The forearm of our robot arm is a 75 mm tube with a 70 mm bore. Design the piece that is welded to its end and takes the wrist joint.

Measure from the wrist's shoulder, z = 0, toward the tube. The wrist has a neck with a 62 mm bore and 72.6 mm outside, ending at z = 6.7. The bore runs on behind the shoulder to z = −3, where the wrist's housing widens. Eight M3 screws come radially through it at z = 3, every 45° from 22.5°. They must find threads in your piece, and two of them are countersunk and fix the angle. A rubber ring covers the neck from z = 0 to 7, and your 75 mm outside continues from there. The tube's end is at z = 19.

The joint carries up to 40 Nm in twist or bending. Wires with their plugs pass through the middle. The wrist has to sit square to the forearm after welding. We build 4,000 a year.

Welding pulls a ring out of true, so the order of work decides this part. I turn it from 6061-T6, weld it to the tube over a 10 mm plug, and only then mill the wrist spigot and its seat and tap the threads.

The spigot has 0.04 mm of radial play in the 62 mm neck. It reaches from z = 6.7 to −1.5, past the screws at z = 3. The neck's end face stops on a seat at 6.7, which sets the wrist square.

A 48 mm bore lets the plugs through and leaves a 7 mm wall for the M3 threads, more than two diameters. If the two countersunk screws carried 40 Nm alone, each would take 40 / (2 × 0.031) = 645 N, which an M3 bears. Behind the spigot a 4.3 mm web leads out to the tube, and the plug is hollowed to 64 mm to save weight.

CAD program (CadQuery, mm):

```python
"""Wrist adapter."""

import math
import cadquery as cq

LEAD_IN = 0.5  # chamfer on the ends of the wrist spigot and of the plug in the tube
EDGE_BREAK = 0.3  # chamfer on the cut edges that a hand meets
NARROW_BAND = 7
NECK = 6.7
SPIGOT = 8.2
SPIGOT_R = 31
RADIAL_AT = 3
PLAIN_ANGLES, SUNK_ANGLES = (22.5, 112.5, 157.5, 202.5, 292.5, 337.5), (67.5, 247.5)  # the countersunk pair clocks the joint
UPPER_R = 42.5
FOREARM_R = 37.5
TUBE_BORE_R, TUBE_SPIGOT = {UPPER_R: 38.5, FOREARM_R: 35}, 10
ADAPTER_BORE_R, ADAPTER_HOLLOW_R, ADAPTER_WEB, ADAPTER_COLLAR, ADAPTER_PLAY = 24, 32, 4, 12, 0.04


def corners(points):
    """The (r, z) corners of a profile; a third number at a corner is its chamfer."""
    out = []
    for k, (r, z, *size) in enumerate(points):
        if not size:
            out.append((r, z))
            continue
        for other in (points[k - 1], points[(k + 1) % len(points)]):
            share = size[0] / math.dist((r, z), other[:2])
            out.append((r + (other[0] - r) * share, z + (other[1] - z) * share))
    return out


def profile(points):
    """A half section to revolve about Z."""
    return cq.Workplane("XZ").polyline(corners(points)).close()


ADAPTER_SEAM, ADAPTER_PLUG_R = NARROW_BAND + ADAPTER_COLLAR, TUBE_BORE_R[FOREARM_R] - 0.1
ADAPTER_WRIST_SIDE = [(ADAPTER_BORE_R, NECK - SPIGOT), (SPIGOT_R - ADAPTER_PLAY, NECK - SPIGOT, LEAD_IN), (SPIGOT_R - ADAPTER_PLAY, NECK), (ADAPTER_PLUG_R, NECK),
                      (ADAPTER_PLUG_R, NARROW_BAND), (FOREARM_R, NARROW_BAND, EDGE_BREAK)]
ADAPTER_TUBE_SIDE = [(FOREARM_R, ADAPTER_SEAM), (ADAPTER_PLUG_R, ADAPTER_SEAM), (ADAPTER_PLUG_R, ADAPTER_SEAM + TUBE_SPIGOT, LEAD_IN),
                     (ADAPTER_HOLLOW_R, ADAPTER_SEAM + TUBE_SPIGOT), (ADAPTER_HOLLOW_R, NARROW_BAND + ADAPTER_WEB, 2), (ADAPTER_BORE_R, NARROW_BAND + ADAPTER_WEB)]

adapter = profile(ADAPTER_WRIST_SIDE + ADAPTER_TUBE_SIDE).revolve(360, (0, 0, 0), (0, 1, 0))

radial_hole = (
    cq.Workplane("YZ", origin=(SPIGOT_R, 0, RADIAL_AT))
    .circle(1.5)
    .extrude(-(SPIGOT_R - ADAPTER_BORE_R + 1))
)
for angle in sorted(PLAIN_ANGLES + SUNK_ANGLES):
    adapter = adapter.cut(radial_hole.rotate((0, 0, 0), (0, 0, 1), angle))

result = adapter
```
